Inside a robot's wrist joint, four wires (a bundle 4.2 mm across) must pass through a hollow motor shaft with a bore of Ø9 that spins at 4,000 rpm. Design the guard between them. It turns slowly with the joint's output and also drives the output's encoder ring.

From its front end: a hub with a bore of Ø8.02 is bonded over the first 8 mm, and a rubber grip plugs the inside there. Before the grip goes in, the wires are threaded through from the front, two of them with their plug already on (2-way, pitch 1.25), which passes a bore of Ø6. A ball bearing with an 8 mm bore is bonded on from 92.4 to 95.9 mm. The encoder ring, bore Ø7.6, must stand at exactly 102.7 mm; it is 4.4 mm long, and an M2 set screw in it presses at 105.6 mm. A plastic bush needs 2.5 mm at the rear end. Loads are tiny. 3,000 a year.

There is room for a thin tube only. Outside it is Ø7.96, which fits hub and bearing and keeps 0.52 mm from the spinning shaft. The bore is Ø6, ample for a 4.2 mm bundle and no smaller than the plug needs, and the wall is just under 1 mm.

At 102.7 mm the outside steps down to Ø7.59. That shoulder sets the encoder ring's level without measuring, and the fine fit centres it. A flat 3 mm long and 0.2 mm deep takes the set screw, so that the ring can't turn and no burr jams it on removal; 0.6 mm of wall remains under it. The full length is 109.8 mm, which leaves the bush its place.

Stainless 304 is stiff at this wall and hardly magnetic beside the encoder. Drawn tube already has the bore, so each piece is sawn off, deburred and ground centreless outside.

The model, in build123d:

```python
"""Small wire tube."""

import math
from build123d import *

TUBE_PLAY = 0.04
CLOSE_PLAY = 0.01
GEAR_SINK = 1
O_RING_GAP = 1.2
SPLINE_PILOT = 1.5
SEAL_WIDTH = 4
LEDGE = 1.5
BUSH_GRIP = 2.5
STOP_NECK = (5, 17.3)
STAR_LEVEL = 15
STAR_THICK = 1.5
STAR_GAP = 0.7
CLUTCH_PLATE = 1
LINING = 0.8
LINING_LEVELS = (STAR_LEVEL - LINING, STAR_LEVEL + STAR_THICK)
PLATE_LEVELS = (LINING_LEVELS[0] - CLUTCH_PLATE, LINING_LEVELS[1] + LINING)
SPACER, BOARD = 25, 1.6
READER = (5, 6, 2)
READER_GAP = 0.6
OUTPUT_DISC = 1.4
OUTPUT_HUB = 3
TUBE_STEP = 0.4
TUBE_FLAT = 0.2


class Module:
    """The sizes of one joint module, and levels along the joint's axis, which rise toward the tube's rear end."""

    def __init__(m, **sizes):
        vars(m).update(sizes)
        m.gear_face = GEAR_SINK - m.end
        m.gear_seat = m.gear_face + m.gear_length
        m.spline_face = m.gear_face - m.spline_length
        m.flange_face = -m.mate - m.recess
        m.flange_height = m.spline_face + SPLINE_PILOT - m.flange_face
        m.carrier_height = m.gear_face + m.mate - m.spanner_gap
        m.web_top = m.gear_seat + O_RING_GAP + m.wall
        m.front_bearing = m.gear_seat + 1
        m.ledge = m.front_bearing + m.bearing[2]
        m.snap_level = m.front_bearing - m.snap_ring[1]
        m.seal_floor = m.snap_level - LEDGE
        m.hub_end = m.seal_floor - SEAL_WIDTH - 0.5
        m.wave_face = m.spline_face + 2.5
        m.wave_floor = m.wave_face + m.wave_screw[0] + 0.5
        m.shaft_front = m.wave_floor + m.wave_screw[1] / 2
        m.rear_bearing = m.plate_seat - m.plate_pilot + 0.5
        m.deck = m.plate_seat + m.plate_thick
        m.board_level = m.deck + SPACER
        m.shaft_rear = m.board_level - READER[2] - READER_GAP
        m.output_disc = m.board_level + BOARD + READER[2] + READER_GAP
        m.clip_level = m.deck + PLATE_LEVELS[1] + CLUTCH_PLATE
        m.clip_top = m.clip_level + m.clip[1]
        m.tube_d = m.tube[0] - TUBE_PLAY
        m.tube_seat = m.tube[0] - TUBE_STEP
        m.tube_rear = m.output_disc + OUTPUT_DISC + OUTPUT_HUB + BUSH_GRIP + 0.2
        m.star_tip = m.solenoid_at - STOP_NECK[0] / 2 - STAR_GAP
        m.motor_row = m.motor_plug_at[1] + m.motor_plug[0] / 2 - 2.5
        m.gear_angles = [(k + 0.5) * 360 / m.gear_screws for k in range(m.gear_screws)]
        m.plate_angles = [side * (180 / m.gear_screws + quarter) % 360 for side in (1, -1) for quarter in (0, 90)]


SMALL = Module(
    name="Small", radius=38.5, branch=37.5, blend=2, end=44, mate=54.5, face=48, rim=30.5, top=59,
    crease=(-24, -40.5, 0.6), band=4.5, band_radius=37.7,
    cap_wall=2.2, cap_roof=2.2, cap_edge=3, cap_circle=62, cap_angles=[60, 180, 300], cap_well=8, cap_floor=56.5, standoff=40,
    locating_screw=(2.5, 8),
    wall=3, rib=2.2, boss=6.2, screw=3, recess=5, flange_d=71, coupling_circle=62, coupling_screw=12, keyhole=6.8,
    spanner_gap=4.7, carrier_d=72.1, carrier_sink=3.9, output_seal=56,
    ratio=100, gear_d=70, gear_length=16.5, gear_circle=64, gear_screws=8, gear_screw=25, o_ring=56,  # size 14 hat gear
    spline_d=50, spline_length=7, spline_pilot=38, spline_circle=44, spline_screws=8, spline_screw=12,
    wave_d=35, wave_circle=13, wave_screw=(2, 8),
    bearing=(17, 26, 5), snap_ring=(27, 1.2, 1.75), shaft_seal=28, shaft_bore=9, shoulder_d=19.4, magnet_seat=21, shaft_end=16, flats=14.5,
    bearing_spring=(21.2, 25.4, 0.3),
    stator_d=50, stator_bore=31, stack=14, stack_level=-14, winding=5,
    plate_seat=8, plate_pilot=2.5, plate_thick=6, plate_d=70, plate_circle=59, plate_screw=12, lead_hole=(20.5, 7),
    clutch_d=25, shim=(17, 24), clutch_spring=(16.5, 22, 0.25), star_arm=(4, 2), clip=(15.2, 1, 2.2, 3.7),
    tube=(8, 6), tube_bearing=(8, 12, 3.5), hub_d=27, hub_boss=12, hub_circle=18.5,
    solenoid_at=20.5, motor_disc=28, output_disc_d=22, board_d=68, spacer_circle=56, spacer_angles=[40, 140, 220, 320],
    way=32, power_wire=1.6, motor_wire=1.4, slack_loop=8.5, brake_plug_at=(-8, 26.5),
    terminal=(7.6, 7, 9), terminal_at=[(22, 0, 0), (-22.5, -3, 90)],
    can_at=[(22.5, -9, 22), (-14.2, -6, 100)], motor_plug=(14, 12, 5.5), motor_plug_at=(0, -20.5, -90), motor_pins=(3.5, 1.8),  # MR30
)


def chamfered(corners):
    """The outline through corners (r, z); a third number chamfers that corner."""
    outline = []
    for k, (r, z, *size) in enumerate(corners):
        for other in (corners[k - 1], corners[(k + 1) % len(corners)]) if size else ():
            share = size[0] / math.dist((r, z), other[:2])
            outline.append((r + (other[0] - r) * share, z + (other[1] - z) * share))
        outline += [] if size else [(r, z)]
    return outline


def section(corners):
    """Half the section of a round piece."""
    with BuildSketch(Plane.XZ) as sketch:
        with BuildLine():
            Polyline(*chamfered(corners), close=True)
        make_face()
    return sketch.sketch


def tube_levels(m):
    """From the front end: the shoulder for the encoder ring, both ends of the flat for its screw, and the length."""
    hub = m.output_disc + OUTPUT_DISC
    return [z - m.flange_face for z in (m.output_disc, hub, hub + OUTPUT_HUB, m.tube_rear)]


m = SMALL

shoulder, low, high, length = tube_levels(m)
bore, outside, seat = m.tube[1] / 2, m.tube_d / 2, (m.tube_seat - CLOSE_PLAY) / 2
with BuildPart() as part:
    revolve(section([(bore, 0), (outside, 0), (outside, shoulder), (seat, shoulder), (seat, length), (bore, length)]), Axis.Z)
    with Locations((0, m.tube_seat / 2 - TUBE_FLAT, low)):
        Box(m.tube_seat, 1, high - low, align=(Align.CENTER, Align.MIN, Align.MIN), mode=Mode.SUBTRACT)

result = part.part
```
